- One of four rotors that lift a 42 g indoor toy. This one turns clockwise, seen from above.
- Lift: 13 gf in the hover, with more in reserve for climbing.
- Motor: 0.65 mN m at about 38,000 rpm; 1.5 mN m when jammed.
- Datum: the tip of the motor's shaft, on its axis. The shaft is plain steel, 0.8 mm across. A fixed cap lies 3.8 mm below the tip.
- Sideways, the nearest fixed part is 19.7 mm from the axis, and the next rotor's axis is 46 mm away.
- Parents will change it at home without glue, and must be able to tell it from the anticlockwise kind.
- It will hit fingers, walls and floors.
- The maker can't fill a small part under 0.6 mm.
- 600,000 a year.

Lift per watt grows with diameter, so I go to 36 mm, which leaves 1.7 mm to the nearest fixed part. Two blades twist from 44 degrees at the root to 13 at the tip, and are 6.1 mm wide in plan at a radius of 10 mm. They are 0.6 mm thick right out to both edges, the maker's limit: thinned like a wing, to about 0.2 mm at the trailing edge and 0.3 mm at the leading edge, they wouldn't fill. Blunt edges drag more than thin ones, and whether the blades give the lift has to be measured.

The grip on the shaft decides the material. The bore is 0.7 mm, +0.06 / 0, so even the widest is 0.04 mm tight on the 0.8 mm shaft. Moulded PA6 stretches over it and bends in a knock, where a brittle plastic could crack. The bore is 3 mm deep and bottoms on the shaft's tip, which sets the height: 0.8 mm stays free over the cap. A small cone at its mouth guides the shaft in.

A raised dot on top of the hub marks it as clockwise.

CAD program (CadQuery, mm):

```python
"""Propeller CW. Z points up from the hub's underside, which lies 3 mm below the shaft's tip."""

from math import cos, radians, tan
import cadquery as cq

DRAFT = 1.0
MARK_D = 1.4
MARK_H = 0.4
PROP_D = 36
HUB_D, HUB_H, HUB_BORE, HUB_BORE_DEPTH = 3.2, 5.6, 0.7, 3  # the 0.8 shaft stretches the bore and bottoms in it, as on all such propellers
BLADE_T, CAMBER, LEADING_Z = 0.6, 0.06, 4.7
AIRFOIL = (0, 0.25, 0.5, 0.75, 1)  # shares of the chord, from the trailing edge; the blade is BLADE_T thick at each, as thinner edges wouldn't fill
BLADE_ROWS = [(0.6, -1.2, 1.2, 44), (3.5, -2.3, 1.7, 36), (6.5, -3.2, 2.2, 27), (10, -3.7, 2.4, 21), (14, -3.4, 2.3, 17),
              (16.8, -2.4, 1.8, 14), (PROP_D / 2, -1.1, 0.8, 13)]  # radius, trailing edge, leading edge, pitch angle


def lean(height, angle=DRAFT):
    """How far a drafted wall leans over a height."""
    return height * tan(radians(angle))


def camber_line(row, hand):
    """Trailing edge, crest and leading edge of a blade's section; hand is 1 if it turns anticlockwise."""
    _, trailing, leading, pitch = row
    width = leading - trailing
    drop, crest = lean(width, pitch), CAMBER * width / cos(radians(pitch)) ** 2
    return [(hand * trailing, LEADING_Z - drop), (hand * (trailing + leading) / 2, LEADING_Z - drop / 2 + crest), (hand * leading, LEADING_Z)]


hand = -1

sections = []
for row in BLADE_ROWS:
    radius = row[0]
    camber = cq.Edge.makeThreePointArc(*[cq.Vector(*point) for point in camber_line(row, hand)])
    spots = [(camber.positionAt(along), BLADE_T / abs(camber.tangentAt(along).x)) for along in AIRFOIL]  # upright heights that give BLADE_T square to the camber
    back, face = [[(spot.x, spot.y + way * height / 2) for spot, height in spots] for way in (1, -1)]
    sections.append(
        cq.Workplane("YZ", origin=(radius, 0, 0))
        .spline(back)
        .lineTo(*face[-1])
        .spline(face[::-1])
        .close()
        .val()
    )
blade = cq.Workplane(obj=cq.Solid.makeLoft(sections))

prop = (
    cq.Workplane("XY")
    .circle(HUB_D / 2)
    .extrude(HUB_H)
    .edges("%CIRCLE")
    .fillet(0.4)
    .union(blade)
    .union(blade.rotate((0, 0, 0), (0, 0, 1), 180))
    .faces("<Z")
    .workplane(origin=(0, 0, 0))
    .cskHole(HUB_BORE, HUB_BORE + 2 * 0.3, 90, depth=HUB_BORE_DEPTH)
)
if hand < 0:
    prop = prop.union(
        cq.Workplane(obj=cq.Solid.makeCone(MARK_D / 2 + MARK_H / 2, MARK_D / 2, MARK_H, pnt=cq.Vector(0, 0, HUB_H)))
    )

result = prop
```
